The user faces this panel of a mains-powered heat sealer: it carries the controls and frames a drawer. With x from the centre line, y back from the frame's front plane and z up from the bench, it continues a housing 171 mm wide and 362 high, whose bezel it meets along a seam that runs, seen from the side, from y −4, z 15 through y −4, z 26, y −48, z 82 and y −49, z 257 to y −8.6, z 362; it is held from behind, through the bezel's 2.5 mm lugs in front of the frame, by 4.2 mm screws at x ±70, z 37 and x ±50, z 332. It passes a drawer front 157 mm wide at z 96.5 to 161.5 and a 152 mm bar up to z 169, whose 2.5 mm pivots lie at x ±60, y −54.75, z 198; it holds a circuit board at y −46.2 by screws at x ±40, z 186 and 232, a 128 × 42 × 4 display behind a 170 × 50 × 2 window at z 291, a 40 mm knob at z 219, 17.5 mm buttons at x ±60, z 219, and a 26 × 2.6 light at z 177.5. 1,500 yearly.

So many seats in one curved face call for a moulding. Flame-retardant PC-ABS suits a panel with mains parts behind it. The wall is 2.5 mm, and everything is shaped to leave the mould along y.

The upper part slopes back by 21°, so a standing user can read the display. The window's recess is cut square to that slope, with its lower wall relieved so that it does not lock in the mould. A deeper pocket behind takes the display.

The mouth is 161 × 70 mm, which leaves the drawer front 2 mm at the sides and 2.5 mm above and below. The holes for the buttons leave 0.3 mm all round. Posts 8.4 mm across, cored to 3.4 mm, take the housing screws, and smaller ones the board. Pairs of slotted ribs form open cradles for the bar's pivots, so it drops in from behind before the board closes them.

The part in CadQuery (millimetres):

```python
"""Fascia."""

from math import cos, radians, sin, tan
import cadquery as cq

HALF = 85.5
TOP = 362
CORNER = 12
CHIN_Z, CHIN_X, FLOOR = 15, 68, 24
WALL, DRAFT = 2.5, 0.5
NOSE_Y, NOSE_Z, BOW_R, CROWN, BLEND_R = -61.5, 200, 2500, 4.5, 50
BROW_Y, SLOPE = -15, 21
FACET = (22, -55, CHIN_Z), (HALF, -53, 80), (HALF, -9, FLOOR)
SEAM = (-4, 0), (-4, 26), (-48, 82), (-49, 257), (6, 400)
BEZEL_SCREWS = [(s * x, z) for x, z in ((70, 37), (50, 332)) for s in (1, -1)]
SEAM_RIBS = [(s * 81.3, z) for z in (175, 210, 245) for s in (1, -1)]
MOUTH_HALF, MOUTH_LOW, MOUTH_TOP = 80.5, 94, 164
WINDOW_Z = 291
WINDOW_H = 50
WINDOW_T = 1.5
MASK_T = 0.5
DISPLAY = (128, 42, 4)
KNOB_Z = 219
KNOB_D = 40
DISH_D = 52
BUTTON_X = 60
BUTTON_D = 17.5
BUTTON_SEAT = -55.8
LIGHT_Z = 177.5
LIGHT = (26, 2.6)
BAR_HALF = 76
BAR_TOP = 169
BAR_SWITCH_X = 60
BAR_PIVOT_Z = 198
BAR_ARM = (8, 2.5)
LOW_SWITCH = 7.3
PANEL_Y = -46.2
PANEL_SCREWS = [(x, z) for x in (40, -40) for z in (232, 186)]
BAR_PIVOT_Y, BAR_PIVOTS = PANEL_Y - LOW_SWITCH - BAR_ARM[1] / 2, [(s * BAR_SWITCH_X, BAR_PIVOT_Z) for s in (1, -1)]
SCREEN = cq.Plane(
    origin=(0, BROW_Y - (TOP - WINDOW_Z) * tan(radians(SLOPE)), WINDOW_Z),
    xDir=(1, 0, 0),
    normal=(0, -cos(radians(SLOPE)), sin(radians(SLOPE))),
)


def turned(point, *profile):
    """A round body from its (radius, height) outline, rising forward from a point."""
    return (
        cq.Workplane("XY", origin=point)
        .polyline([(r, -h) for r, h in profile])
        .close()
        .revolve(360, (0, 0, 0), (0, 1, 0))
    )


def behind_face(inset):
    """All that lies behind the sloped and crowned front, or behind a skin so far inside it."""
    brow = BROW_Y + inset / cos(radians(SLOPE))
    slope = tan(radians(SLOPE))
    sections = []
    for x in (-HALF - 5, 0, HALF + 5):
        section = (
            cq.Sketch()
            .polygon([(20, 0), (20, TOP + 10), (brow + 10 * slope, TOP + 10), (brow - TOP * slope, 0), (20, 0)])
            .push([(NOSE_Y + CROWN * (x / HALF) ** 2 + BOW_R, NOSE_Z)])
            .circle(BOW_R - inset, mode="i")
            .reset()
            .vertices("<X")
            .fillet(BLEND_R - inset)
            .reset()
        )
        sections.append(section.moved(cq.Location((0, 0, x))))
    return cq.Workplane("YZ").placeSketch(*sections).loft()


def outline(inset):
    """The housing's front outline, drawn forward with draft."""
    half = [(CHIN_X, CHIN_Z), (HALF, FLOOR), (HALF, TOP - CORNER), (HALF - CORNER, TOP)]
    points = half + [(-x, z) for x, z in half[::-1]]
    wires = []
    for y in (0, 70):
        wire = cq.Wire.makePolygon([(x, -y, z) for x, z in points], close=True)
        shrink = inset + y * tan(radians(DRAFT))
        wires += wire.offset2D(-shrink, "intersection") if shrink else [wire]
    return cq.Workplane(obj=cq.Solid.makeLoft(wires, True))


def behind_seam():
    return (
        cq.Workplane("YZ")
        .polyline([(SEAM[0][0], -50), (60, -50), (60, TOP + 60), (SEAM[-1][0], TOP + 60), *SEAM[::-1]])
        .close()
        .extrude(HALF + 60, both=True)
    )


def fascia_body(inset):
    a, b, c = [cq.Vector(*p) for p in FACET]
    n = (b - a).cross(c - a)
    body = outline(inset).intersect(behind_face(inset))
    for s in (1, -1):
        facet = cq.Plane(origin=(s * a.x, a.y, a.z), normal=(s * n.x, n.y, n.z))
        body = body.cut(cq.Workplane(facet).workplane(offset=inset).rect(400, 400).extrude(-100))
    return body


def pocket(width, height, depth):
    """A recess in the slope, whose lower wall clears the mould's pull."""
    rise = depth + 1
    return (
        cq.Workplane(SCREEN)
        .workplane(offset=-depth)
        .rect(width, height)
        .workplane(offset=rise)
        .center(0, -0.21 * rise)
        .rect(width + 0.06 * rise, height + 0.42 * rise)
        .loft(ruled=True)
    )


def boss(x, y, z, d, length):
    """A drafted post that rises forward from its end at y."""
    return turned((x, y, z), (0, 0), (d / 2, 0), (d / 2 + length / 90, length), (0, length))


def rib(x, y, z, width, height):
    """A drafted rib that rises forward from its end at y."""
    length = 15
    growth = 2 * length * tan(radians(0.6))
    return (
        cq.Workplane("XZ", origin=(x, y, z))
        .rect(width, height)
        .workplane(offset=length)
        .rect(width + growth, height + growth)
        .loft(ruled=True)
    )


def pilot(x, y, z, d):
    """Core pin for a self-tapping screw."""
    return turned((x, y, z), (0, 0), (d / 2, 0), (d / 2 - 0.45, 45), (0, 45))


def fascia_room(room):
    room = room.cut(pocket(2 * HALF, WINDOW_H + 2 * WALL, WINDOW_T + MASK_T + WALL))
    room = room.cut(pocket(DISPLAY[0] + 2 * WALL, DISPLAY[1] + 4, WINDOW_T + MASK_T + DISPLAY[2] + WALL))
    room = room.cut(
        turned((0, NOSE_Y + 5.5, KNOB_Z), (0, 0), (KNOB_D / 2 + 2, 0), (DISH_D / 2 + 3, 4), (0, 4))
    )
    for s in (1, -1):
        room = room.cut(boss(s * BUTTON_X, BUTTON_SEAT, KNOB_Z, BUTTON_D + 6, 3))
    return room


fascia = fascia_body(0)
edges = [e for f in fascia.faces().vals() if f.normalAt().y < -0.5 for e in f.Edges()]
rim = [e for e in edges if sum(e.isSame(other) for other in edges) == 1]
fascia = fascia.newObject(rim).fillet(2)

inside = fascia_body(WALL)
fascia = fascia.cut(fascia_room(inside)).cut(behind_seam())

posts = [boss(x, -WALL, z, 8.4, 40) for x, z in BEZEL_SCREWS]
posts += [boss(x, PANEL_Y, z, 5.8, 16) for x, z in PANEL_SCREWS]
# ribs that reach into the bezel and line up the seam
posts += [rib(x, SEAM[2][0] + 3.5, z, 3, 1.4) for x, z in SEAM_RIBS]
# cradles of the safety bar
posts += [
    rib(x + s * (BAR_ARM[0] + 2.5) / 2, BAR_PIVOT_Y + 1.5, z, 1.4, 7)
    for x, z in BAR_PIVOTS
    for s in (1, -1)
]
skin = fascia_body(1)
for post in posts:
    fascia = fascia.union(post.intersect(skin))

for x, z in BAR_PIVOTS:
    fascia = fascia.cut(
        cq.Workplane("XY", origin=(x, BAR_PIVOT_Y + 0.7, z)).box(BAR_ARM[0] + 5, 4, BAR_ARM[1] + 0.3)
    )

# pilot holes, as deep as the face's wall allows
pins = [pilot(x, -WALL, z, 3.4) for x, z in BEZEL_SCREWS]
pins += [pilot(x, PANEL_Y, z, 2.3) for x, z in PANEL_SCREWS]
for pin in pins:
    fascia = fascia.cut(pin.intersect(inside))

fascia = fascia.cut(pocket(2 * HALF + 2, WINDOW_H + 0.4, WINDOW_T + MASK_T))
fascia = fascia.cut(pocket(DISPLAY[0] + 0.8, DISPLAY[1] + 0.8, WINDOW_T + MASK_T + DISPLAY[2] + 0.2))
fascia = fascia.cut(pocket(90, 14, 12))  # way for the display's leads
fascia = fascia.cut(
    turned(
        (0, NOSE_Y, KNOB_Z),
        (0, -7),
        (KNOB_D / 2 + 0.5, -7),
        (KNOB_D / 2 + 0.6, -3),
        (DISH_D / 2 + 1, 0.6),
        (0, 0.6),
    )
)
for s in (1, -1):
    fascia = fascia.cut(boss(s * BUTTON_X, BUTTON_SEAT + 1, KNOB_Z, BUTTON_D + 0.6, 8))

mouth = (
    cq.Workplane("XZ", origin=(0, -50, (MOUTH_LOW + MOUTH_TOP) / 2))
    .rect(2 * MOUTH_HALF, MOUTH_TOP - MOUTH_LOW)
    .extrude(15)
    .edges("|Y")
    .fillet(3)
)
bar_slot = (
    cq.Workplane("XZ", origin=(0, -50, MOUTH_TOP))
    .rect(2 * BAR_HALF + 0.6, 2 * (BAR_TOP - MOUTH_TOP) + 0.6)
    .extrude(15)
)
light_slot = cq.Workplane("XZ", origin=(0, -50, LIGHT_Z)).rect(LIGHT[0] + 0.4, LIGHT[1] + 0.4).extrude(15)
fascia = fascia.cut(mouth).cut(bar_slot).cut(light_slot)

# scoop round the status light
scoop = (
    cq.Workplane("XY", origin=(0, NOSE_Y - 2.5, LIGHT_Z))
    .moveTo(-40, 0)
    .threePointArc((0, 2.5 + 1.2), (40, 0))
    .close()
    .revolve(360, (0, 0, 0), (1, 0, 0))
)
fascia = fascia.cut(scoop)

result = fascia
```
